Job: a G3/4 threaded port in the side of a compressed air tank, used for the inlet pipe, a plug or the outlet valve.

The tank wall is 3 mm steel, 450 mm outside diameter, with a 30.6 mm round hole waiting for the socket. The port follows ISO 228: major diameter 26.44 mm, at least 16.5 mm of depth, and a flat seat at least 32 mm across. Keep the seat within 20 mm of the wall's outside.

It holds 11 bar, and 16.5 on test. A pipe may pull 250 N sideways, 39 mm beyond the seat. Nothing should project inside the tank and hold water. The shop can tap this thread size, before or after the socket is fixed. 9,000 a year.

The hole in the wall suggests a stepped ring: a spigot that locates and a shoulder that sits on the outside and takes a fillet weld. It is turned from heavy S235 tube, so little metal has to be bored out.

The spigot is 30 mm across, 0.3 mm free all round, and 3 mm long, so it ends flush with the inside. The body is 33 mm across to give the port its seat, and 15 mm high. With the spigot that makes 18 mm of thread, above the required 16.5.

Only 1.8 mm of wall is left between the thread and the spigot's outside. Welding heat would pull a finished thread out of round there, so the socket is tapped after welding. A 0.3 mm chamfer at the mouth lets the tap and the fittings start.

The model, in build123d:

```python
"""Side socket."""

from collections import namedtuple
from build123d import *

UP = (Align.CENTER, Align.CENTER, Align.MIN)
DOWN = (Align.CENTER, Align.CENTER, Align.MAX)
PipeThread = namedtuple("PipeThread", "d pitch")
G3_4 = PipeThread(26.44, 1.814)
WALL = 3  # 2 for the pressure and 1 against rust
Socket = namedtuple("Socket", "d height spigot_d spigot thread")
SIDE_SOCKET = Socket(d=33, height=15, spigot_d=30, spigot=WALL, thread=G3_4)  # as wide as the seat of a G3/4 port
EDGE = 0.3


def make_socket(d, height, spigot_d, spigot, thread):
    """The shoulder that sits on the wall lies at z = 0."""
    with BuildPart() as socket:
        Cylinder(d / 2, height, align=UP)
        Cylinder(spigot_d / 2, spigot, align=DOWN)
        chamfer(socket.edges().sort_by(Axis.Z)[-1], EDGE)
        with Locations((0, 0, height)):
            CounterSinkHole(thread.d / 2, thread.d / 2 + EDGE, counter_sink_angle=90)
    return socket.part


result = make_socket(*SIDE_SOCKET)
```
